- A folding rotor arm turns on this bearing by hand, through up to 100°, and stands still in flight.
- It runs on a fixed stainless post of 5.94 mm diameter.
- It is held in an aluminium block, in a 7.5 mm hole, 27.9 mm between the block's faces. Midway an 18 mm tube crosses the hole; the tube has 7.6 mm holes for the sleeve.
- A 1 mm nylon washer lies on each face of the block, between plates 30 mm apart.
- Electric leads pass close beside the sleeve inside the tube and must never touch the post.
- Worst load: 15 N of thrust at 280 mm, a tilting moment of 4.2 N·m.
- Dust; no regular oiling.
- 1,200 a year.

A plain bearing is enough for a joint that moves only when the arm is folded. Brass C360 runs dry on stainless steel and turns quickly from bar, which helps at 1,200 a year.

The outside is 7.54 mm, a 0.04 mm press in the block, yet it still slides through the tube's 7.6 mm holes. The bore is reamed to 6 mm, 0.06 mm over the post. Even if the press passed its whole 0.04 mm on to the bore, 0.02 mm of play would remain.

It is 27.9 mm long, flush with the block, so the washers bear on both and the leads are shielded from the post all the way. That length also spreads the tilt. If the sleeve took the full moment, its edge pressure would be 6 × 4,200 / (6 × 27.9²) = 5.4 MPa, which is low for brass.

Chamfers of 0.25 mm inside and out at both ends guide the press and the post.

The model, in CadQuery:

```python
"""Pivot sleeve. Pressed through block and tube on the bench, with the leads in view; it is the arm's bearing on its post."""

import cadquery as cq

BODY_GAP = 30
POST_D = 6
SLEEVE_D = 7.5
SLEEVE_GRIP = 0.04
WEAR_WASHER = (6.4, 12, 1)
BOSS_H = BODY_GAP - 0.1  # over the block and its two washers, which leaves 0.1 free between the plates
ROOT_H = BOSS_H - 2 * WEAR_WASHER[2]
LEAD = 0.25

result = (
    cq.Workplane("XY")
    .circle((SLEEVE_D + SLEEVE_GRIP) / 2)
    .circle(POST_D / 2)
    .extrude(ROOT_H)
    .edges("%CIRCLE")
    .chamfer(LEAD)
)
```
